Design the part that closes the front port of a hydrogen shut-off valve and guides its stem. Datum: the port's face, outward positive.

- Port in an aluminium body: M14 x 1, threaded to 9 deep, with a seal recess 15 across and 2 deep.
- Gas: hydrogen at 35 MPa, proved at 52 MPa. Nothing may leak past port or stem.
- Stem, put in from the inside: thread M8 x 0.75 from -6.6 to -0.5, then 6.9 across up to 3, then a shank of 4.47. Shutting moves it inward by one turn.
- The stem's flange, 10 across, must be stopped at -8 when the valve is open.
- The gas pushes the stem outward with about 550 N.
- A hand knob turns on the shank, from 11 outward.
- It is tightened to 22 N m.
- Outdoors; 100 a year.

It holds a moving thread and a sliding seal in hydrogen, so I turn it from 316 and passivate it. The stem's thread, the seal's bore and the guide are cut in one chucking, because a seal that runs out of line with its stem soon leaks.

Outside, M14 x 1 holds against 35 MPa on the 15 mm recess, about 6.2 kN. An undercut of 12.6 leaves room for the port's O-ring, and the shoulder seats metal to metal. The collar has a 19 hexagon, 4 high, for the 22 N m.

Inside, a bore of 7 leaves 1.265 beside the shank. A cord of 1.5 is squeezed 16 % there. Behind it the bore has room for a back-up ring, and then closes to 4.5, only 0.03 over the shank, so pressure can't push the seal out.

The inner end at -8 is the stop for the stem's flange. The outer end at 9 stays 1.25 clear of the knob when the valve is shut.

The part in CadQuery (millimetres):

```python
"""Bonnet."""

import math

import cadquery as cq

SEAL_DEEP = 2
BONNET = [(13, -8), (14, -7.5), (14, -SEAL_DEEP), (12.6, -SEAL_DEEP), (12.6, 0), (21.9, 0), (21.9, 4), (12, 4), (12, 8.5), (11, 9)]
BONNET_BORE, BONNET_AF = [(8, -8), (8, 1.2), (7.25, 1.2), (7.25, 2), (7, 2.5), (7, 6.2), (4.5, 6.2), (4.5, 9)], 19


def lathe_section(outer, bore):
    """Half the section of a turned shape, in the XZ plane."""
    points = [(d / 2, z) for d, z in outer + bore[::-1]]
    return cq.Workplane("XZ").polyline(points).close()


def hexagon_off(af, low, high):
    """Spanner flats on a turned collar."""
    return (
        cq.Workplane("XY")
        .workplane(offset=low)
        .circle(af)
        .polygon(6, af / math.cos(math.radians(30)))
        .extrude(high - low)
    )


bonnet = (
    lathe_section(BONNET, BONNET_BORE)
    .revolve(360, (0, 0, 0), (0, 1, 0))
    .cut(hexagon_off(BONNET_AF, 0, 4))
)

result = bonnet
```
